- A side door of a street sweeper swings on two upright pins, 377 mm apart in height. Each pin stands in a 3 mm steel sheet, which alone can't keep it upright. This part does.
- Datum: the sheet's upper face, on the pin's axis.
- Pin: shoulder 7.97 mm across and 25 mm long, from 10 mm above the datum to 15 mm below. An M6 thread follows, with a locking nut 10 mm across flats.
- Hole in the sheet: 8.4 mm. The sheet is mild steel and is welded before painting. The upper sheet's outer edge runs 10.9 mm from the pin's axis.
- The hinge arm turns on the pin, 1 to 9 mm above the datum.
- Load: the 5 kg door and a hand leaning 100 N on its far edge put about 325 N sideways on the pin.
- Needed: 400 a year.

In the sheet alone, the pin has 0.43 mm of play over 3 mm of height and could lean 8 degrees. A longer guide cures that. From the sheet's underside to the end of the shoulder there are 12 mm, so the boss is 12 mm long and ends flush with the shoulder. The nut tightens on the shoulder's end, and the arm stays free to turn.

The bore is 8.1 mm. With 0.13 mm of play over the 11.4 mm between its chamfers, the pin can lean 0.7 degrees at most.

The outside is 20 mm. That leaves a wall of 6 mm and a round edge for a fillet weld to the sheet. On the upper sheet only 0.9 mm is left beside the boss at the outer edge, so a 3 mm fillet leaves out about 70 degrees there and runs round the rest. The material is S235, like the sheet, because it welds without preparation.

It is a plain ring, so it is turned and bored from bar in one set-up, with 0.3 mm chamfers on all its edges. The bore is masked when the frame is powder coated, or the pin wouldn't go in.

CAD program (FreeCAD, mm):

```python
"""Hinge boss. Welded under the sheet, it holds the hinge pin upright by its shoulder.
Z = 0 is the sheet's underside, 3 mm below the datum, and Z points down."""

import FreeCAD as App
import Part
from FreeCAD import Vector

bore, outside, length = 8.1, 20, 12
edge = 0.3

part = Part.makeCylinder(outside / 2, length)
part = part.cut(Part.makeCylinder(bore / 2, length + 2, Vector(0, 0, -1)))
rims = [e for e in part.Edges if isinstance(e.Curve, Part.Circle)]

result = part.makeChamfer(edge, rims)
Part.show(result)
```
